- Joins the two leg cranks of a walking toy and takes its torque from a slipping clutch. Datum: the shaft's middle.
- Cranks: plastic, one at each end. Their hubs begin 6.8 mm from the middle, and their outer faces, at 13.3 mm, must stay closed. The cranks stand exactly half a turn apart and may not slip or creep off.
- Gear: runs free on the shaft between 4 mm and the hub at 6.8 mm on one side.
- Clutch: lies against the gear, from 4 to 0.5 mm. It must turn with the shaft and still slide 0.5 mm along it under torque. It is threaded on over one end.
- Spring: between clutch and far crank, 4.6 mm clear inside. It pushes the cranks apart with up to 15 N.
- Torque: 45 mN m at most, at 75 rpm, greased.
- Need: 100,000 a year.

The clutch must be driven and still slide, so the middle of the shaft is a hexagon, 3.2 mm across flats. Its corners measure 3.7 mm, which passes inside the spring and gives the free gear something round enough to run on. The hexagon also sets the cranks: pressed on opposite corners, they stand half a turn apart.

Strength isn't the issue. On the 3.2 mm circle inside the flats, 45 mN m gives about 7 MPa.

A smooth hexagon could creep out of a plastic hub under the spring's steady push. Each end is therefore formed as a round stub, 2.8 mm across and 2 mm long, with a knurl that bites. The program draws the stubs plain; the knurl raises them to 3.0 mm and must be added on the drawing. That is still thinner than the hexagon, so the clutch passes over it.

The whole shaft is 24.6 mm long and leaves 1 mm of each crank closed. It is cut and pointed from C10C wire on a header, pushed through a hexagon die, knurled, and nickel-plated.

The part in CadQuery (millimetres):

```python
"""Crank shaft."""

import math
import cadquery as cq

PLAY = 0.2
BAR_HEAD_AT = 13.5
CRANK_FLATS = 3.2
CRANK_FLOOR = 1
SHAFT_END = (2.8, 2)


def pin_profile(d, length):
    """A straight pin with a lead-in at each end: corners (radius, z)."""
    end = length / 2
    return [(0, -end), (d / 2 - 0.2, -end), (d / 2, 0.4 - end), (d / 2, end - 0.4), (d / 2 - 0.2, end), (0, end)]


SHAFT_LENGTH = 2 * (BAR_HEAD_AT - PLAY - CRANK_FLOOR)
HEXAGON_CORNER = CRANK_FLATS / 2 / math.cos(math.pi / 6)


def crank_shaft_profile():
    """The corners of its hexagon, between two round ends. Their knurls, which pass through the clutch, aren't drawn."""
    end, long = SHAFT_END
    step, ends = SHAFT_LENGTH / 2 - long, pin_profile(end, SHAFT_LENGTH)
    # The cones reach the hexagon's corners 0.8 from the step, and run on as far again outside it
    outside = 2 * HEXAGON_CORNER - end / 2
    return [*ends[:3], (end / 2, -step), (outside, 1.6 - step), (outside, step - 1.6), (end / 2, step), *ends[3:]]


hexagon = cq.Workplane("XY").polygon(6, 2 * HEXAGON_CORNER).extrude(SHAFT_LENGTH, both=True)

result = (
    cq.Workplane("XZ")
    .polyline(crank_shaft_profile())
    .close()
    .revolve(360, (0, 0), (0, 1))
    .intersect(hexagon)
)
```
